- In a robot's wrist, this shaft takes the turn of a mitre gear to the wave generator of the last reducer.
- Positions along the shaft start at the outer face of the generator's bearing:
  - generator hub from −8 to 0 mm
  - bearings, 8 × 16 × 4 mm, from 0 to 4 and from 31 to 35 mm
  - gear hub from 35 to 45 mm, with the gears' common apex at 53 mm
- Both hubs have 7.99 mm bores with keyways for 2 mm keys.
- Free length: from −10.2 mm, where the reducer's cup begins, to 49 mm.
- Torque up to 0.61 N m in both directions, at up to 8,330 rpm.
- Thrust up to 100 N (estimate), which reverses in braking.
- Runs in oil. One in each arm, 10,000 a year.

Strength doesn't size this shaft. Even counted as a 6.8 mm round at the keyseats, 0.61 N m gives only about 10 MPa. The bearings and hubs fix 8 mm, and the work lies in keeping the gear in place.

Between the bearings the shaft grows to a 10 mm collar, 27 mm long. Its ends are the shoulders for both inner rings, so thrust in either direction passes straight into a bearing. The seats are ground to 8.005 mm for a light press in the rings and a 0.015 mm press in the hubs. With a torque that reverses, a loose hub would hammer its key.

Each hub has a keyseat 6 mm long and 1.2 mm deep, and a 7.6 mm groove for a retaining ring just beyond it. The ends stop 0.8 mm past the rings, which makes the shaft 56.2 mm long and keeps it inside the free length. It is turned from 42CrMo4 bar, then milled and ground.

The part in FreeCAD (millimetres):

```python
"""J6 input shaft."""

import FreeCAD as App
import Part
from FreeCAD import Vector

SHAFT_PRESS = 0.005
MITRE_FRONT = 8
MITRE_BACK = 18
BEARING = (8, 16, 4)  # bore, outside, width
SPAN, INNER, OUTER = 35, 8, MITRE_BACK - MITRE_FRONT
KEY_LENGTH, COLLAR = 6, 10
KEY = {8: (2, 1.2, 1), 12: (4, 2.5, 1.8), 14: (5, 3, 2.3)}  # DIN 6885: width, depth in the shaft and in the hub
SHAFT_CLIP = {8: (7.6, 0.8), 12: (11.5, 1), 14: (13.4, 1)}  # DIN 471: groove, thickness
EDGE = 0.3


def contour(start, steps, edge):
    """Steps as a line of (radius, z), with every standing corner chamfered."""
    points = []
    for k, (d, end) in enumerate(steps):
        before, after = (min(edge, (d - steps[i][0]) / 2) if 0 <= i < len(steps) else edge for i in (k - 1, k + 1))
        points += [(d / 2 - before, start), (d / 2, start + before)] if before > 0.1 else [(d / 2, start)]
        points += [(d / 2, end - after), (d / 2 - after, end)] if after > 0.1 else [(d / 2, end)]
        start = end
    return points


def half_section(start, steps):
    """The sketch that a turned piece is revolved from."""
    points = contour(start, steps, EDGE) + [(0, steps[-1][1]), (0, start)]
    points.append(points[0])
    return Part.Face(Part.makePolygon([Vector(r, 0, z) for r, z in points]))


SHAFT_END = 0.1  # diameters beyond a circlip


def shaft_blank():
    """z = 0 is the outer face of the generator's bearing, which the generator hub meets. Hubs and inner rings are a tight fit; each hub also has a key and a circlip."""
    d, _, width = BEARING
    groove, clip = SHAFT_CLIP[d]
    start, end = -INNER - clip - SHAFT_END * d, SPAN + OUTER + clip + SHAFT_END * d
    steps = [(d + SHAFT_PRESS, width), (COLLAR, SPAN - width), (d + SHAFT_PRESS, end)]
    blank = half_section(start, steps).revolve(Vector(0, 0, 0), Vector(0, 0, 1), 360)
    for z in (-INNER - clip - 0.1, SPAN + OUTER):
        ring = Part.makeCylinder(groove / 2 + 2, clip + 0.1, Vector(0, 0, z))
        ring = ring.cut(Part.makeCylinder(groove / 2, clip + 0.1, Vector(0, 0, z)))
        blank = blank.cut(ring)
    return blank


def key_places():
    return -INNER / 2, SPAN + OUTER / 2


def key_slot(x, z, length, width, height):
    """A round-ended slot along z, from x outwards."""
    r = width / 2
    low, high = z - length / 2 + r, z + length / 2 - r
    a, b = Vector(x, r, low), Vector(x, r, high)
    c, e = Vector(x, -r, high), Vector(x, -r, low)
    outline = Part.Wire([
        Part.LineSegment(a, b).toShape(),
        Part.Arc(b, Vector(x, 0, high + r), c).toShape(),
        Part.LineSegment(c, e).toShape(),
        Part.Arc(e, Vector(x, 0, low - r), a).toShape(),
    ])
    return Part.Face(outline).extrude(Vector(height, 0, 0))


d = BEARING[0]
spindle = shaft_blank()
for z in key_places():
    spindle = spindle.cut(key_slot(d / 2 - KEY[d][1], z, KEY_LENGTH, KEY[d][0], d))

result = spindle
Part.show(result)
```
